Please design the housing that joins a servo motor to the back of an arm reducer. It also closes the reducer's grease room. The axis is level.

Measure from the reducer's flange face, which is 238 mm across. A fixed spigot of 179.95 mm with an O-ring stands 30 mm out of it. Inside, the output carrier, 168 mm across, turns and reaches 39 mm. Twelve M10 screws on a 220 mm circle hold the reducer to the robot and must clamp your piece too.

The input gear puts the motor's face at 65 mm. The motor is 130 mm square, 290 mm long and weighs 16 kg, with a 110 mm pilot 4 mm long, four M8 screws on 145 mm, and a peak torque of 38 N m. A 110 × 2 O-ring seals it. Grease must go in with the motor fitted. Quantity: 300 a year.

Two pilots on one axis and a grease-tight wall make this a lathe job. I turn it from thick 6061-T6 tube, both pilots in one chucking, which keeps motor and reducer in line. Wrought metal also has no casting pores for grease to find.

The 180 mm bore runs 45 mm deep, so the turning carrier stays 6 mm clear of the motor's wall. That wall is 20 mm thick. The M8 threads, 13 mm deep, end blind in it, so no grease leaks along the screws. A rebate 1.5 mm deep round the 110 mm pilot takes the O-ring.

The barrel is 200 mm across. It leaves 2 mm beside the heads of the M10 screws, which bear on a 15 mm flange of 238 mm. Two M8 × 1 ports lie 79 mm from the axis, outside the motor's 65 mm half-width: grease goes in at one while air leaves by the other.

The model, in CadQuery:

```python
"""Motor bell, drawn upright: z = 0 is the reducer's flange face, and z points to the motor. On the robot this axis lies level, with one grease port on top."""

import math
import cadquery as cq

GLAND = (1.5, 2.7)  # O-ring cord: depth and width of its groove
MOTOR_PILOT = 110
MOTOR_CIRCLE = 145
ARM_FLANGE_D = 238
ARM_CIRCLE = 220
ARM_BACK = 180
BELL_FLANGE = 15
BELL = 65

# A half section as (radius, z) points, with its chamfers drawn out.
back, rim, pilot = ARM_BACK / 2, ARM_FLANGE_D / 2, MOTOR_PILOT / 2
groove = BELL - GLAND[0]
BELL_SECTION = [
    (back, 1), (back + 1, 0),
    (rim - 1, 0), (rim, 1),
    (rim, BELL_FLANGE - 1), (rim - 1, BELL_FLANGE),
    (100, BELL_FLANGE),
    (100, BELL - 6), (94, BELL),
    (pilot + GLAND[1], BELL), (pilot + GLAND[1], groove),
    (pilot + 0.3, groove), (pilot, groove - 0.3),
    (pilot, BELL - 20), (back, BELL - 20),
]

part = cq.Workplane("XZ").polyline(BELL_SECTION).close().revolve(360, (0, 0, 0), (0, 1, 0))

# reducer screws
part = (
    part.copyWorkplane(cq.Workplane("XY", origin=(0, 0, BELL_FLANGE)))
    .polarArray(ARM_CIRCLE / 2, 0, 360, 12)
    .hole(11)
)

# motor screws: M8, 13 deep, with the tap drill's core and point below
core, depth, deep = 6.8 / 2, 13, 15.5
point = core * math.tan(math.radians(20))
cutter = (
    cq.Workplane("XZ")
    .polyline([(0, 0), (4, 0), (4, -depth), (core, -depth), (core, -deep), (0, -deep - point)])
    .close()
    .revolve(360, (0, 0, 0), (0, 1, 0))
    .val()
)
motor_screws = (
    cq.Workplane("XY", origin=(0, 0, BELL))
    .polarArray(MOTOR_CIRCLE / 2, 45, 360, 4)
    .eachpoint(lambda loc: cutter.moved(loc), True)
)
part = part.cut(motor_screws)

# grease ports
part = (
    part.copyWorkplane(cq.Workplane("XY", origin=(0, 0, BELL)))
    .pushPoints([(0, 79), (79, 0)])
    .hole(8)
)

result = part
```
